Left side of a two-sided arm that carries a rotating brush; the sides are 22 mm apart. Positions (u along the arm, v up) start at the pivot.

- Pivot hub: 14 mm seat at (0, 0), pressed in.
- Lift roller, 10.9 mm: moves between u 56.9 and 82.1 at v 15.5 and raises the arm.
- Cross spacer: M4 screw at (107, 8).
- Camera spacer: 7.4 mm end at (193, 4.5). The camera's bracket swings down to 10 mm above that point, up to 40 mm either side. The camera overhangs it to the rear: at full tilt its rear face passes (148.6, 20.5) and from there leans back 15.5 degrees as it rises.
- Head: M5 clamp bolt at (217, 4.5), held by friction. An M4 lock screw must reach it 9 mm from the bolt, at 21, -21 or 201 degrees.
- Cable clip, M4, near (133, 21); cable tie near (104, 22).
- Load on this side: 15 N at u 340 and 4.3 N at u 235.
- Dust; 150 a year.

The sides carry their load on edge, so 4 mm of 6061 is enough. The plate is laser cut, and its fitted holes are finished in a jig.

It is 34 mm high round the roller's slot. Ahead of u 148 it drops to a tongue 14 mm high, whose top stays 3 mm below the swinging camera bracket. The root of the tongue is the weakest section: 15 x 0.192 + 4.3 x 0.087 = 3.3 N m gives 25 MPa, before the notch effect of the 1 mm corner.

The camera sets the place of the step: with the step at u 149, the camera's rear end at full tilt would cut 0.2 mm into the rounded corner above the tongue. At u 148 its rear face passes 10.8 mm from the centre of that 10 mm corner, which leaves a gap of 0.8 mm. The camera overhangs the right side of the arm too, so that side's designer is asked to put its step at u 148 as well.

The slot is 11 mm wide and ends 0.4 mm beyond the roller's upper position. Its flanks are milled and stay bare, because paint would wear off under the roller. Both faces round the head bolt stay bare too, so that friction holds the head.

Three tapped holes round the bolt take the lock screw in turn. A fourth holds the clip, and a 4 mm hole passes the tie.

The model, in FreeCAD:

```python
"""Arm plate left."""

import FreeCAD as App
import Part
from FreeCAD import Vector
from math import cos, radians, sin, sqrt, tan

CLEAR = {2.5: 2.7, 3: 3.4, 4: 4.5, 5: 5.3, 6: 6.4}  # clearance holes
SINK = {3: 6.5, 4: 8.6}  # DIN 74 A countersinks, in which DIN 965 heads lie 0.1 under the face
EDGE = 0.3  # chamfer round the slot's outer rim
ARM_T = 4
ARM_TOP = 28.5
ARM_BOTTOM = -5.5
ARM_TAIL_R = 12
ARM_EDGE = 0.5
ARM_BACK, ARM_NOSE_U, ARM_STEP_U = ((-12, 14.5), (15.5, ARM_TOP)), 148, 135  # the nose clears the camera's rear end by 0.8 at full tilt
TONGUE_V, TONGUE_W, TONGUE_END_R = 4.5, 14, 13.5
ARM_SLOT, ARM_SLOT_V, ARM_SLOT_W = (49, 82.5), 15.5, 11
ARM_SCREW = (107, 8)
CAMERA_U = 193
HEAD_U = 217
ARM_HUB_SEAT = 14
TIE_U = 104
TIE_HOLE_V = 22.5
TIE_HOLE_D = 4
CLIP_U = 133.5
CLIP_SCREW_V = 21.5
HEAD_RANGE = [-6, 11.5]
LOCK_R = 9
LOCK_SPREAD = 21
LOCK_SETTINGS = {0: LOCK_SPREAD, HEAD_RANGE[0]: -LOCK_SPREAD, HEAD_RANGE[1]: 180 + LOCK_SPREAD}  # head angle: the plate's hole that lines up there


def polar(r, angle, x=0.0, y=0.0):
    return x + r * cos(radians(angle)), y + r * sin(radians(angle))


PLATE_LOCK_HOLES = [polar(LOCK_R, at, HEAD_U, TONGUE_V) for at in LOCK_SETTINGS.values()]


def rounded(corners):
    """The edges of an open outline through its corners (x, y, radius), with the ends left sharp."""
    points = [Vector(x, y, 0) for x, y, radius in corners]
    edges = []
    start = points[0]
    for i in range(1, len(corners) - 1):
        corner, radius = points[i], corners[i][2]
        back = (points[i - 1] - corner).normalize()
        ahead = (points[i + 1] - corner).normalize()
        half = back.getAngle(ahead) / 2
        first = corner + back * (radius / tan(half))
        last = corner + ahead * (radius / tan(half))
        middle = corner + (back + ahead).normalize() * (radius / sin(half) - radius)
        edges.append(Part.LineSegment(start, first).toShape())
        edges.append(Part.Arc(first, middle, last).toShape())
        start = last
    edges.append(Part.LineSegment(start, points[-1]).toShape())
    return edges


def drilled(d, x, y):
    """A round hole through the plate."""
    return Part.makeCylinder(d / 2, ARM_T + 2, Vector(x, y, -1))


TONGUE_LOW, TONGUE_HIGH = TONGUE_V - TONGUE_W / 2, TONGUE_V + TONGUE_W / 2
CAMERA_SPACER_SEAT = 7.5


def arm_outline():
    tail = ARM_BACK[0][0]
    tip = HEAD_U + sqrt(TONGUE_END_R**2 - (TONGUE_W / 2)**2)  # where the tongue's sides meet its round end
    edges = rounded([(tip, TONGUE_HIGH, 0), (ARM_NOSE_U, TONGUE_HIGH, 1), (ARM_NOSE_U, ARM_TOP, 10),
                     (*ARM_BACK[1], 3), (*ARM_BACK[0], 10),
                     (tail, -ARM_TAIL_R, 11), (8, -ARM_TAIL_R, 10), (18, ARM_BOTTOM, 12), (ARM_STEP_U, ARM_BOTTOM, 1), (ARM_STEP_U + 2, TONGUE_LOW, 1),
                     (tip, TONGUE_LOW, 0)])
    edges.append(Part.Arc(Vector(tip, TONGUE_LOW, 0), Vector(HEAD_U + TONGUE_END_R, TONGUE_V, 0), Vector(tip, TONGUE_HIGH, 0)).toShape())
    return Part.Face(Part.Wire(edges))


def arm_slot(width=ARM_SLOT_W):
    u0, u1 = ARM_SLOT
    r = width / 2
    low, high = ARM_SLOT_V - r, ARM_SLOT_V + r
    return Part.Face(Part.Wire([
        Part.LineSegment(Vector(u0, low, 0), Vector(u1, low, 0)).toShape(),
        Part.Arc(Vector(u1, low, 0), Vector(u1 + r, ARM_SLOT_V, 0), Vector(u1, high, 0)).toShape(),
        Part.LineSegment(Vector(u1, high, 0), Vector(u0, high, 0)).toShape(),
        Part.Arc(Vector(u0, high, 0), Vector(u0 - r, ARM_SLOT_V, 0), Vector(u0, low, 0)).toShape(),
    ]))


plate = arm_outline().extrude(Vector(0, 0, ARM_T))
plate = plate.makeChamfer(ARM_EDGE, [e for e in plate.Edges if e.BoundBox.ZMin > ARM_T - 0.01])

plate = plate.cut(arm_slot().extrude(Vector(0, 0, ARM_T)))
slot_rim = [e for e in plate.Edges
            if e.BoundBox.ZMin > ARM_T - 0.01
            and abs(e.CenterOfMass.y - ARM_SLOT_V) < ARM_SLOT_W / 2 + 0.1
            and ARM_SLOT[0] - ARM_SLOT_W / 2 < e.CenterOfMass.x < ARM_SLOT[1] + ARM_SLOT_W / 2]
plate = plate.makeChamfer(EDGE, slot_rim)

holes = [
    drilled(ARM_HUB_SEAT, 0, 0),
    drilled(CAMERA_SPACER_SEAT, CAMERA_U, TONGUE_V),
    drilled(CLEAR[5], HEAD_U, TONGUE_V),
    drilled(CLEAR[4], *ARM_SCREW),
]
for x, y in [*PLATE_LOCK_HOLES, (CLIP_U, CLIP_SCREW_V)]:  # tapped M4 for the head's lock screw and the loom's clip
    holes.append(drilled(4, x, y))
holes.append(drilled(TIE_HOLE_D, TIE_U, TIE_HOLE_V))
for hole in holes:
    plate = plate.cut(hole)

# 90 degree countersink
sink_depth = (SINK[4] - CLEAR[4]) / 2
plate = plate.cut(Part.makeCone(CLEAR[4] / 2, SINK[4] / 2, sink_depth, Vector(*ARM_SCREW, ARM_T - sink_depth)))

result = plate.mirror(Vector(0, 0, 0), Vector(0, 0, 1))
Part.show(result)
```
